The motor of a hand-launched aircraft is enabled by a push switch in the nose's side. It must not be pressed by accident in the grass or in the case, but a fingertip must reach it. Design its mounting.

Datum: the switch's axis, at the face on which its bezel bears.

- Switch: M8 x 0.75 barrel, 15 mm long; bezel 10 mm across, 1.2 mm high; button 5.5 mm across, standing 3.9 mm out, with 1.5 mm of travel.
- Nut: 10 mm across flats, 2 mm thick, fitted from behind.
- Nose: soft foam; its skin lies nearly 5 mm outside the datum face. It is moulded in an upper and a lower half, which meet 2 mm below the axis. Pockets in both must draw straight up or down.
- Finger force: 10 N.
- Bonded in; exposed to dew. Yearly number: 200.

A dish answers both demands: its rim guards the button, and its width admits a fingertip. It is 12.4 mm across and 4.2 mm deep, so the button stays 0.3 mm below the rim.

The floor is 1.5 mm thick, with an 8.3 mm hole for the barrel, and is clamped between bezel and nut.

Outside, the part is an oval, 14.4 mm wide and 16.4 mm high. Its lower arc is centred on the joint between the foam halves and its upper arc on the switch. The pocket is therefore widest at the joint, and both halves leave their moulds without an undercut. The oval also stops the seat from turning when the nut is tightened.

The glued side is about 49 mm round and 5.7 mm deep, or 280 mm². A push of 10 N loads it with 0.04 MPa, which soft foam bears. A small chamfer on the inner edge leads the seat into its pocket. Printed PA12 needs no mould at this number.

The part in CadQuery (millimetres):

```python
"""Switch seat. A dish that is bonded into the nose's flank; the button stays under its rim.

The origin is the tip of the aircraft's nose, at the height of the joint between the foam halves; x points right, y forward and z up.
The brief's datum lies at (-46.9, -44, 2), and the switch faces -x. SWITCH_AT gives x, the distance behind the nose, and z.
"""

import cadquery as cq

CHAMFER = 0.3
SWITCH_AT = (-46.9, 44, 2)
SWITCH_D = 8
DISH_D, DISH_DEEP, DISH_FLOOR, DISH_RIM = 12.4, 4.2, 1.5, 1  # its seat, which a fingertip enters


def switch_section(diameter, depth):
    """An oval round the switch's axis and the joint between the foam halves (z = 0), that deep behind the dish's rim."""
    x, station, z = SWITCH_AT
    return (
        cq.Workplane("YZ", origin=(x - DISH_DEEP + depth, -station, z / 2))
        .slot2D(z + diameter, diameter, 90)
    )


x, station, z = SWITCH_AT
seat = (
    switch_section(DISH_D + 2 * DISH_RIM, 0)
    .extrude(DISH_DEEP + DISH_FLOOR)
    .faces(">X")
    .edges()
    .chamfer(CHAMFER)
    .faces("<X")
    .workplane(origin=(x - DISH_DEEP, -station, z))
    .cboreHole(SWITCH_D + 2 * 0.15, DISH_D, DISH_DEEP)
)

result = seat
```
